- Lets air into an oil bottle while it pours, and lets drips run back. It links the drip cup round the spout to the bottle's neck, inside the head.
- Datum: neck axis, z = 0 at the head's lower seam, +y toward the spout.
- Lower socket: at (-13.5, -12.5), open upward, from z = -5 to 0.
- Upper socket: at (-8.2, 14.5), open downward, from z = 45.5 to 50.5.
- Both sockets suit a soft tube of 3.5 mm and have a 0.1 mm barb ring.
- Keep clear of: a lever out to x = -10.5, which stays below z = 14.5 forward of y = -6; a lug at y = 0.9 to 8.1, up to z = 10.6; a swinging weight that sweeps a 29 mm radius about the line y = -16.5, z = 58.2.
- The upper piece goes on after the lever and before the head's shell, with the tube already in it.
- No pressure. Oil, 70 °C. 200,000 a year.

The two sockets are 27 mm apart front to back and both are vertical, so the tube has to be an S. I cut it from stock LDPE tube, 3.5 x 2.1 mm, and set it warm. LDPE is soft enough for the barb rings to bite, and it flexes while its lower end is led into place beside the lever.

It rises straight to a knee at z = 12, leans forward at 48° from the vertical, and turns upright again at z = 37. That path crosses well above the lug. It comes in over the lever only forward of y = -6, where its underside is already above z = 15. It stays about 6 mm outside the weight's sweep on the slope, and 3 mm where it enters the upper socket.

Both bends have a 14 mm radius, four times the tube's diameter, to keep the bore open. They leave nearly 11 mm of straight tube at the bottom and nearly 7 at the top, more than each socket's 5. The upper end stops 0.5 short of its socket's floor, so a slightly long cut still seats. The whole way falls toward the neck, so drips drain.

The part in OpenSCAD (millimetres):

```openscad
// Vent tube.

$fn = 96;

SPOUT_Y = 14.5;
CUP_FLOOR = 50.5;
VENT = [-13.5, -12.5];
VENT_X = -8.2;
VENT_Z = -5;
VENT_KNEES = [12, 37];
VENT_BEND_R = 14;
TUBE_D = 3.5;
TUBE_BORE = 2.1;

BEND_STEPS = 24;

// The tube lies in one upright plane, turned to this heading about z.
shift = [VENT_X, SPOUT_Y] - VENT;
heading = atan2(shift[1], shift[0]);
run = norm(shift);
lean = atan2(run, VENT_KNEES[1] - VENT_KNEES[0]);
setback = VENT_BEND_R * tan(lean / 2);

// Stations along the centre line: [distance along the heading, z, lean from vertical]
path = concat(
    [[0, VENT_Z, 0]],
    [for (i = [0 : BEND_STEPS])
        let (a = lean * i / BEND_STEPS)
        [VENT_BEND_R * (1 - cos(a)),
         VENT_KNEES[0] - setback + VENT_BEND_R * sin(a), a]],
    [for (i = [0 : BEND_STEPS])
        let (a = lean * (1 - i / BEND_STEPS))
        [run - VENT_BEND_R * (1 - cos(a)),
         VENT_KNEES[1] + setback - VENT_BEND_R * sin(a), a]],
    [[run, CUP_FLOOR - 0.5, 0]]
);

// Circle of radius r, square to the centre line at station s
function ring(s, r) = [
    for (j = [0 : $fn - 1])
        let (t = 360 * j / $fn)
        [s[0] + r * cos(t) * cos(s[2]),
         r * sin(t),
         s[1] - r * cos(t) * sin(s[2])]
];

// The skin runs up the outside and back down the bore.
module hose(path, d, bore) {
    last = len(path) - 1;
    rings = concat(
        [for (s = path) ring(s, d / 2)],
        [for (i = [0 : last]) ring(path[last - i], bore / 2)]
    );
    count = len(rings);

    polyhedron(
        points = [for (loop = rings) for (p = loop) p],
        faces = [
            for (k = [0 : count - 1])
                for (j = [0 : $fn - 1])
                    let (
                        a = k * $fn,
                        b = ((k + 1) % count) * $fn,
                        n = (j + 1) % $fn
                    )
                    for (face = [[a + j, b + j, b + n], [a + j, b + n, a + n]])
                        face
        ],
        convexity = 6
    );
}

translate([VENT[0], VENT[1], 0])
    rotate([0, 0, heading])
        hose(path, TUBE_D, TUBE_BORE);
```
